Six power transistors under a robot joint's circuit board must shed their heat into the aluminium plate below. Make the path between them, with less than 1 K/W in your part.

Datum: the plate's top face, z = 0, and the motor's axis. The board's underside is at z 20. The transistors sit in a row 42 mm long, parallel to x, centred on y −28. A soft pad, 2.5 mm thick and 6.8 wide, will lie between them and your part.

A brake wheel sweeps a radius of 28.95 mm round the axis, from z 3.2 to 5.2. An encoder ring of Ø38 turns above it. In one joint a Ø5.5 screw head stands on the plate at x 10.9, y −40.6. The joint is closed and has no fan. 18,000 a year.

The transistors lie partly above the brake wheel, so a straight block won't do. The bridge has a leg outside the wheel and a head that leans in over it. That shape is the same all along the row, so I extrude it in 6063, saw it to 42 mm and drill two holes.

The leg stands from y −37.4 to −30: 1 mm clear of the wheel, and just clear of the screw head behind. From z 5.7, half a millimetre over the wheel, it slopes inward to a head 6.8 mm wide, whose top at z 17.5 meets the pad. A shelf 8 mm high takes two M3 screws, 20 mm apart, which press the foot on the plate.

The neck between leg and head is the narrowest place, 2.7 mm thick but 42 long. Through the bridge itself I estimate 0.5 K/W, still to be tested.

The model, in OpenSCAD:

```openscad
// Heat bridge.

$fn = 96;
eps = 0.01;

LEAD = 0.4;  // lead-in chamfer
CLEARANCE_HOLE = 3.4;  // M3
STAR_Z = 3.2;
STAR = 2;
BOARD_Z = 20;
ROD_OFFSET = 3;

// the MOSFETs' heat bridge
BRIDGE_LENGTH = 42;
BRIDGE_LAND = 6.8;
BRIDGE_SHELF = 8;
BRIDGE_SCREWS = 20;
THERMAL_PAD = 2.5;

board = 92;
pin_r = 28;

rod_r = pin_r + ROD_OFFSET;
socket_r = board / 2 - 6;
mosfet_row = 12 - socket_r;  // the y of the six MOSFETs on the board's underside

function xy(p) = [p[0], p[1]];

// A point at the given distance from one corner towards another.
function towards(from, to, distance) =
    xy(from) + (xy(to) - xy(from)) * distance / norm(xy(to) - xy(from));

// A closed outline; a third number chamfers that corner.
function corners(points) = [
    for (i = [0 : len(points) - 1])
        let (
            n = len(points),
            p = points[i],
            before = points[(i + n - 1) % n],
            after = points[(i + 1) % n]
        )
        each len(p) == 2 ? [p] : [towards(p, before, p[2]), towards(p, after, p[2])]
];

// (y, z) from the motor's axis and the plate's top face: a leg outside the brake wheel, and a head that leans in under the MOSFETs.
module bridge_profile() {
    inner = mosfet_row + BRIDGE_LAND / 2;
    outer = mosfet_row - BRIDGE_LAND / 2;
    top = BOARD_Z - THERMAL_PAD;
    back = outer - 6;
    front = 1 - rod_r;

    polygon(corners([
        [back, 0, LEAD],
        [front, 0, LEAD],
        [front, STAR_Z + STAR + 0.5],
        [inner, BRIDGE_SHELF + 2],
        [inner, top, LEAD],
        [outer, top, LEAD],
        [outer, BRIDGE_SHELF],
        [back, BRIDGE_SHELF, LEAD]
    ]));
}

module bridge() {
    difference() {
        rotate([90, 0, 90])
            linear_extrude(BRIDGE_LENGTH, center = true)
                bridge_profile();

        for (side = [-1, 1])
            translate([side * BRIDGE_SCREWS / 2, mosfet_row - BRIDGE_LAND / 2 - 3, -eps])
                cylinder(d = CLEARANCE_HOLE, h = BRIDGE_SHELF + 2 * eps);
    }
}

bridge();
```
